Backbone of a label feeder: the web's parts hang from its inner face, so liner can be laid in from the far side.

Positions in mm from the feed roller's axis (towards the roll, up):
- Guide rods (190, 37), (165, 17), (77, 75); nip pivot (−30, −32); blade bar (18, 72), (−3, 72); landing plate (−44, 73), (−74, 73). All have M4 threads in their ends.
- Spool axle, M6 (95, −11). Reel arm, two M6 (188, −35), (188, 5).
- Outside: NEMA 17 motor on the roller's axis; circuit board, M3 on 42 × 62 round (187, −5); its cover, M3 (187, −57), (187, 47).
- Base plate at −68, M4 from below at 165 and −33.

Labels lie at +80; from the blade back, this plate may not stand higher. Web pull 30 N, roll 1.1 kg. 480 a year.

Everything here depends on one plate keeping its axes parallel, so it is milled from 6061 plate, with the inner face machined first as the reference.

It is 12 mm thick. That takes an M4 thread in its lower edge with 4 mm of metal on each side, and lets M4 heads sink 5 mm from outside with 7 mm left under them. The motor's screws come from inside, also sunk, which leaves the nip's yoke its whole 3.5 mm of room beside this face. A 22 mm bore centres the motor on the roller's axis.

The outline is 308 × 156 mm. From the blade back, the top edge is level with the labels, so a nozzle can come down beside it. Only round the last guide rod does it rise by 8 mm, to keep metal above that screw's head. Threads for reel arm, spool, board and cover go right through.

CAD program (CadQuery, mm):

```python
"""Feeder side plate.

The feed roller's axis is at y = -385, z = 770, with the roll toward -y; the outer face is x = 0, the inner x = 12.
"""

import cadquery as cq


def span(middle, size):
    return middle - size / 2, middle + size / 2


def inset(limits, by):
    return limits[0] + by, limits[1] - by


PITCH = {3: 0.5, 4: 0.7, 5: 0.8, 6: 1, 8: 1.25, 10: 1.5, 12: 1.75, 16: 2}
CLEAR = {3: 3.4, 4: 4.5, 5: 5.5, 6: 6.6, 8: 9, 12: 13.5}
COUNTERBORE = {3: 6.5, 4: 8, 5: 10, 6: 11, 8: 14, 12: 20}
LEAD_IN = 0.5
DECK_Z = 680
PAD_Z = DECK_Z - 2
NEMA_17_PITCH, NEMA_17_PILOT_D = 31, 22
FEEDER_T = 12
SEAT_Z = PAD_Z + FEEDER_T
SHOE_Y = (-585, -340)
SHOE_Z = SEAT_Z + FEEDER_T
SHOE_SCREWS = [(FEEDER_T / 2, y) for y in (-550, -352)]
SIDE_FRONT = (-610, 826)
REEL_ARM_SCREWS = [(-573, z) for z in (735, 775)]
ROD_D = 10
PEEL_Z = 850
GUIDE_RODS = [(-575, 807), (-550, 787), (-462, PEEL_Z - ROD_D / 2)]
ROLLER = (-385, 770)
PIVOT = (-355, 738)
WINDING_R = 55
SPOOL = (-480, SHOE_Z + WINDING_R + 2)
BLADE_T = 2
BLADE_BAR_Y = (-410, -375)
LANDING_Y = (-350, -302)
FEEDER_BOARD, FEEDER_BOARD_AT, FEEDER_COVER = (70, 50), (-572, 765), (86, 70, 24, 14)

RODS = GUIDE_RODS + [PIVOT]
BLADE_BAR_Z = (PEEL_Z - BLADE_T - FEEDER_T, PEEL_Z - BLADE_T)
BAR_SCREWS = [(y, BLADE_BAR_Z[0] + FEEDER_T / 2) for y in inset(BLADE_BAR_Y, 7)] + [(y, PEEL_Z - FEEDER_T / 2 - 1) for y in inset(LANDING_Y, 9)]
FEEDER_COVER_SCREWS = [(FEEDER_BOARD_AT[0], z) for z in span(FEEDER_BOARD_AT[1], FEEDER_COVER[0] + FEEDER_COVER[3] + 4)]

back, nose, last = SHOE_Y[1], LANDING_Y[1], GUIDE_RODS[2][0]

# corners (y, z, radius)
corners = [
    (back, SHOE_Z, 0),
    (back, 790, 20),
    (nose, PEEL_Z - 24, 6),
    (nose, PEEL_Z, 3),
    (last + 20, PEEL_Z, 10),
    (last, PEEL_Z + 8, 10),
    (*SIDE_FRONT, 6),
    (SIDE_FRONT[0], SHOE_Z, 3),
]
plate = cq.Workplane("YZ").polyline([c[:2] for c in corners]).close().extrude(FEEDER_T)
for y, z, radius in corners:
    if radius:
        plate = plate.edges(cq.selectors.NearestToPointSelector((FEEDER_T / 2, y, z))).fillet(radius)

outer = cq.Workplane("YZ")
inner = cq.Workplane("YZ", origin=(FEEDER_T, 0, 0))

# H7 bore with a lead-in
plate = (
    plate.copyWorkplane(inner)
    .pushPoints([ROLLER])
    .hole(NEMA_17_PILOT_D)
    .edges(cq.selectors.NearestToPointSelector((0, *ROLLER)))
    .chamfer(LEAD_IN)
)

# rod and bar screws, sunk from the outside
plate = (
    plate.copyWorkplane(inner)
    .pushPoints(RODS + BAR_SCREWS)
    .hole(CLEAR[4])
    .copyWorkplane(outer)
    .pushPoints(RODS + BAR_SCREWS)
    .circle(COUNTERBORE[4] / 2)
    .cutBlind(5)
)

# blind threads for the base screws, drilled three pitches deeper
base = cq.Workplane("XY", origin=(0, 0, SHOE_Z))
plate = (
    plate.copyWorkplane(base)
    .pushPoints(SHOE_SCREWS)
    .circle(4 / 2)
    .cutBlind(11)
    .copyWorkplane(base)
    .pushPoints(SHOE_SCREWS)
    .circle(round(4 - PITCH[4], 1) / 2)
    .cutBlind(11 + 3 * PITCH[4])
)

# motor screws, sunk from the inside
plate = (
    plate.copyWorkplane(cq.Workplane("YZ", origin=(FEEDER_T, *ROLLER)))
    .rarray(NEMA_17_PITCH, NEMA_17_PITCH, 2, 2)
    .cboreHole(CLEAR[3], COUNTERBORE[3], 5.5)
)

# reel arm and spool
plate = plate.copyWorkplane(inner).pushPoints(REEL_ARM_SCREWS + [SPOOL]).hole(6)

# feeder board, standing on end, and its cover
plate = (
    plate.copyWorkplane(cq.Workplane("YZ", origin=(FEEDER_T, *FEEDER_BOARD_AT)))
    .rarray(FEEDER_BOARD[1] - 8, FEEDER_BOARD[0] - 8, 2, 2)
    .hole(3)
    .copyWorkplane(inner)
    .pushPoints(FEEDER_COVER_SCREWS)
    .hole(3)
)

result = plate
```
